At the tail end of a spraying helicopter a small upright fin, with at least 25 cm² of side area above the fairing, also holds the fairing's rear end. It stands on a 10 mm wide metal tongue, where two 2.9 mm tapping screws come up 9 mm apart; from the front screw at the tongue's top face, the fairing's two M4 screws come in from both sides 0.5 mm forward and 5.5 mm up, and need firm seats 30.4 mm either side of the centre plane. The fairing's crown falls from about 38 to 33 mm up towards the rear, with an opening from 8.5 mm ahead to 17.5 mm behind, a servo's ear ends 7.9 mm ahead, side loads reach about 10 N at the top, and 300 a year go out into sun and spray.

A mould could open along the cross bosses and would need a slide only for the two screw holes, but the 8 mm thick blade would show sink marks, and 300 a year would hardly pay for the tool. So I print the fin in PA12 and paint it against the sun.

The stem is 18 × 7 mm, so it passes the 26 mm opening with 4 mm to spare at each end and clears the servo. Two 2.3 mm holes, 11 mm deep, take the tapping screws.

Above the crown the blade is 8 mm thick with rounded edges and has about 29 cm² of side area. Its foot follows the fairing with a small gap.

A 10 mm round boss runs out 30.4 mm to each side. Its ends take melted-in M4 inserts, because the fairing's screws come out for service and would wear a thread in nylon.

With 10 N at the top, about 100 mm up, the stem sees 1,000 / 147 = 7 MPa.

The part in CadQuery (millimetres):

```python
"""Fin. Origin: under the front edge of its stem."""

import cadquery as cq

LEAD_IN = 0.4
SKIN = 0.8
FUSELAGE = [  # x, half width, keel, crown, height of the widest line, fullness below and above it
    (-592, 7, 351, 369, 358, 2, 2), (-588, 15, 345, 383, 358, 2, 2), (-578, 26, 336, 402, 358, 2, 2),
    (-542, 47, 311, 436, 356, 2, 2.1), (-475, 68, 271, 486, 352, 2.1, 2.2), (-400, 81, 245, 529, 350, 2.3, 2.3),
    (-317, 89, 231, 563, 352, 2.4, 2.5), (-260, 92, 224, 580, 358, 2.5, 2.6), (-190, 94, 217, 592, 370, 2.6, 2.7),
    (-110, 95, 214, 595, 385, 2.6, 2.8), (0, 95, 226, 590, 405, 2.6, 2.9), (112, 91, 256, 576, 415, 2.7, 2.6),
    (170, 85, 277, 561, 418, 2.7, 2.4), (257, 74, 309, 541, 424, 2.7, 2.3), (365, 60, 342, 521, 434, 2.5, 2.2),
    (474, 50, 368, 513, 442, 2.3, 2.2), (581, 44, 389, 509, 448, 2.2, 2.2), (710, 40, 406, 505, 453, 2.2, 2.2),
    (881, 37, 417, 500, 456, 2.2, 2.2), (1092, 35, 418, 495, 456, 2.2, 2.2), (1300, 34, 420, 489, 455, 2.3, 2.3),
    (1328, 32, 422, 487, 455, 2.2, 2.2), (1346, 24, 431, 479, 455, 2, 2), (1354, 15, 440, 470, 455, 2, 2), (1358, 6, 449, 461, 455, 2, 2)]
GROMMET = (8, 6, 12, 1.8)
FIN = [(1281, 492), (1340, 486), (1353, 551), (1313, 545)]
FIN_T, FIN_STEM = 8, (1315, 1333)
FIN_SCREWS, CONE_X = (1319.5, 1328.5), 1319
HORN_TOP = 16.5
PIVOT_L = 6
TAIL_Z = 457
LEVER_Z = 474
TAIL_SERVO_Z = LEVER_Z - PIVOT_L - HORN_TOP


def through(rows, x):
    """The row at x, on a smooth curve through the rows that never overshoots them."""
    x = min(max(x, rows[0][0]), rows[-1][0])
    k = min(sum(r[0] <= x for r in rows), len(rows) - 1) - 1
    h = rows[k + 1][0] - rows[k][0]
    t, out = (x - rows[k][0]) / h, []
    for c in range(1, len(rows[0])):
        before, here, after = ((rows[i + 1][c] - rows[i][c]) / (rows[i + 1][0] - rows[i][0]) for i in (max(k - 1, 0), k, min(k + 1, len(rows) - 2)))
        p, q = (2 * here * r / (here + r) if here * r > 0 else 0 for r in (before, after))
        out.append((1 + 2 * t) * (1 - t) ** 2 * rows[k][c] + t * (1 - t) ** 2 * h * p + t * t * (3 - 2 * t) * rows[k + 1][c] + t * t * (t - 1) * h * q)
    return out


def skin_half(x):
    return round(through(FUSELAGE, x)[0], 1)


def fairing_bosses(x, middle=(0, 0, 0)):
    """Two bosses that carry the fairing at x"""
    reach = skin_half(x) - SKIN - GROMMET[3]
    return (
        cq.Workplane("XZ", origin=(middle[0], middle[1] + reach, middle[2]))
        .circle(10 / 2)
        .extrude(2 * reach)
        .faces("|Y").edges().chamfer(LEAD_IN)
        .faces(">Y").workplane().hole(5, 8)  # M4 heat-set insert
        .faces("<Y").workplane().hole(5, 8)
    )


outline = [(x - FIN_STEM[0], z - TAIL_SERVO_Z) for x, z in FIN]
fin = cq.Workplane("XZ").workplane(offset=-FIN_T / 2).polyline(outline).close().extrude(FIN_T)
for (x, z), r in zip(outline, [4, 4, 5, 9]):
    fin = fin.edges(cq.selectors.NearestToPointSelector((x, 0, z))).fillet(r)
fin = fin.faces("|Y").edges().fillet(3.5)

stem = (
    cq.Workplane("XY")
    .box(FIN_STEM[1] - FIN_STEM[0], 7, 42, centered=(False, True, False))
    .edges("|Z").fillet(3)
)
screws = (
    cq.Workplane("XY")
    .pushPoints([(x - FIN_STEM[0], 0) for x in FIN_SCREWS])
    .circle(2.3 / 2)
    .extrude(11)
)
fin = (
    fin.union(stem)
    .union(fairing_bosses(CONE_X, (CONE_X - FIN_STEM[0], 0, TAIL_Z - TAIL_SERVO_Z)))
    .cut(screws)
)

result = fin
```
